- Ties together the tops of six thin steel uprights that carry a grill's cooking plate, so that they share a sideways push. People also lift the grill by it.
- The uprights are 1 mm sheets standing radially, one every 60°. Their backs are at radius 143.5 mm and can be shaped to suit this part.
- Heights are from the uprights' feet. The plate's lip ends at 53.6 mm, radius 145 mm; fingertips must get under it to lift the plate off.
- Pans are drawn out between the uprights and rise to 36 mm on the way.
- Load: two hands, 10 N each, upward, midway between uprights.
- Near a heater, in sight, and wiped clean. 100,000 a year.

The space between pans and plate runs from 36 to 53.6 mm, and fingers need part of it. A round wire takes little height and has no sharp edge to lift by, so the ring is a hoop of 4 mm mild steel wire.

It lies with its middle at 43.6 mm. That leaves 8 mm under the plate's lip for fingertips, and more than 5 mm over a pan on its way out. The middle radius of 145.5 mm sets it against the uprights' backs, where it can be resistance welded.

Between two uprights the wire spans 152 mm. The 1 mm uprights hardly clamp it, so it is taken as only resting on them. A 10 N pull in the middle then gives about 10 × 152 / 4 = 380 N·mm and 60 MPa, which mild steel carries easily.

The wire is rolled to a hoop and butt welded: one size, no tooling for a section. Black nickel plating follows once the uprights are welded on, so the welds are covered too.

The model, in FreeCAD:

```python
"""Top ring; z = 0 is the middle of its wire, 43.6 mm above the uprights' feet."""

import FreeCAD as App
import Part
from FreeCAD import Vector

RING_R = 147.5
RING_D = 4
RING_AT = RING_R - RING_D / 2

result = Part.makeTorus(RING_AT, RING_D / 2)

Part.show(result)
```
